- The left wall of a drive box; it ties the box together and holds a limit adjuster and a hard stop.
- Datum: middle of the front edge; y to the back, z up.
- Cover sheets lie at z = ±25 mm, with holes for M3 screws 3.2 mm in from the outer face: y = 50 and 58 on top, 14 and 62 below.
- Base plate: front face at y = 74, M3 screws at z = -17 and 7, and a 3 mm dowel at z = -5 that stands out 4 mm, all 3.2 mm in from the outer face.
- A 6 mm thick bridge butts on the inner face at y = 55, with M3 threads at z = -11.5 and 1.
- An M3 rod at y = 33, z = 0 carries limit switches.
- An adjustable M4 stop at y = 62.5, z = 15 takes 87 N, pushing outwards.
- Room: 7 mm in thickness. Quantity: 100 a year.

Almost every neighbour wants a thread or a dowel hole here, so this is a milled plate and not a folded sheet. 6061 takes the threads and is anodised.

At 6.35 mm thick, an M3 thread in the edge keeps about 1.7 mm of metal on each side, and the M4 stop has more than one and a half diameters of thread. The stop's 87 N is little for that.

The bridge's screws come from outside, in counterbores 3.2 mm deep, so their heads stay below the surface. The dowel hole is reamed to 3.05 mm, to slide on.

Two pockets in the outer face go down to a 1.5 mm floor and take about 14 g out of 63 g. Between them an 11 mm rib keeps full thickness for the rod's thread. The inner face stays flat for the bridge.

CAD program (FreeCAD, mm):

```python
"""Left end plate. Here x is the brief's y, and y is its z; z runs through the thickness from its middle, with the outer face at z = -3.175."""

import FreeCAD as App
import Part
from FreeCAD import Vector

BOX_H = 50
BOX_D = 74
END_T = 6.35
TOP_SCREW_Y = (50, 58)
BOTTOM_SCREW_Y = (14, 62)
END_POCKETS, END_POCKET_Z = ((4, 27.5), (38.5, 50)), (-15.5, 15.5)  # in the end plates' outer faces
WEB, POCKET_R = 1.5, 4.5  # the floor and the corners of every pocket
BASE_SCREW_Z, BASE_PIN_Z = (-17, 7), -5
BRIDGE_Y = 52
BRIDGE_T = 6
BRIDGE_SCREW_Z = (-11.5, 1)
ROD_Y = 33
STOP_Y = 62.5
STOP_Z = 15
LEAD_IN = 0.3
PX = Vector(1, 0, 0)
PY = Vector(0, 1, 0)
NY = Vector(0, -1, 0)
PITCH = {1.6: 0.35, 2: 0.4, 2.5: 0.45, 3: 0.5, 4: 0.7}
CLEAR = {1.6: 2, 2: 2.4, 2.5: 2.9, 3: 3.4, 4: 4.5}
CBORE_D, CBORE_H = 6, 3.2  # for an M3 socket head
SLIP = 0.05


class Holes:
    def __init__(self, kind, d, depth, face, at, blind=False, head=0):
        self.kind, self.d, self.depth = kind, d, depth
        self.face, self.at = face, at
        self.blind, self.head = blind, head


def pilot_of(holes):
    """Diameter and depth of the drilled hole under a thread or a reamed hole."""
    if holes.kind == "tap":
        return round(holes.d - PITCH[holes.d], 2), holes.depth + 3 * PITCH[holes.d]
    return round(holes.d - 0.2, 1), holes.depth + 1


def mouth_of(holes):
    """Width of a hole's countersink or lead-in, if it has one."""
    return holes.head or (holes.d + 2 * LEAD_IN) * (holes.kind == "ream")


def hole_shape(holes):
    r, deep = holes.d / 2, holes.depth
    wall = [(r, 0), (r, -deep), (0, -deep)]
    if holes.kind == "counterbore":
        wall[:1] = [(CBORE_D / 2, 0), (CBORE_D / 2, -holes.head), (r, -holes.head)]
    elif mouth_of(holes):
        wall[:1] = [(mouth_of(holes) / 2, 0), (r, r - mouth_of(holes) / 2)]
    if holes.blind:
        d, end = pilot_of(holes)
        wall[-1:] = [(d / 2, -deep), (d / 2, -end), (0, -end - 0.3 * d)]
    return turned([(0, 0.1), (wall[0][0], 0.1), *wall])


def turned(outline):
    points = [Vector(x, 0, z) for x, z in outline]
    face = Part.Face(Part.makePolygon(points + points[:1]))
    return face.revolve(Vector(0, 0, 0), Vector(0, 0, 1), 360)


def seats(holes):
    """A place at the mouth of each hole, with z pointing out."""
    turn = App.Rotation(Vector(0, 0, 1), holes.face)
    return [App.Placement(Vector(*at), turn) for at in holes.at]


def cut_holes(plate, table):
    for holes in table.values():
        shape = hole_shape(holes)
        for seat in seats(holes):
            plate = plate.cut(shape.transformed(seat.toMatrix()))
    return plate


def end_plate_holes():
    outer, z = Vector(0, 0, -1), -END_T / 2
    return dict(
        rod=Holes("tap", 3, END_T, outer, [(ROD_Y, 0, z)]),
        stop=Holes("tap", 4, END_T, outer, [(STOP_Y, STOP_Z, z)]),
        bridge=Holes("counterbore", CLEAR[3], END_T, outer, [(BRIDGE_Y + BRIDGE_T / 2, y, z) for y in BRIDGE_SCREW_Z], head=CBORE_H),
        top=Holes("tap", 3, 6, PY, [(x, BOX_H / 2, 0) for x in TOP_SCREW_Y], True),
        bottom=Holes("tap", 3, 6, NY, [(x, -BOX_H / 2, 0) for x in BOTTOM_SCREW_Y], True),
        base=Holes("tap", 3, 7.5, PX, [(BOX_D, y, 0) for y in BASE_SCREW_Z], True),
        pin=Holes("ream", 3 + SLIP, 4.5, PX, [(BOX_D, BASE_PIN_Z, 0)], True))


def pockets(spans, heights):
    """A row of rounded rectangles, each from left to right, all between two heights."""
    row = []
    for left, right in spans:
        box = Part.makeBox(right - left, heights[1] - heights[0], END_T - WEB, Vector(left, heights[0], -END_T / 2))
        corners = [e for e in box.Edges if e.BoundBox.ZLength > (END_T - WEB) / 2]
        row.append(box.makeFillet(POCKET_R, corners))
    return row


plate = Part.makeBox(BOX_D, BOX_H, END_T, Vector(0, -BOX_H / 2, -END_T / 2))
for pocket in pockets(END_POCKETS, END_POCKET_Z):
    plate = plate.cut(pocket)
plate = cut_holes(plate, end_plate_holes())

result = plate.removeSplitter()
Part.show(result)
```
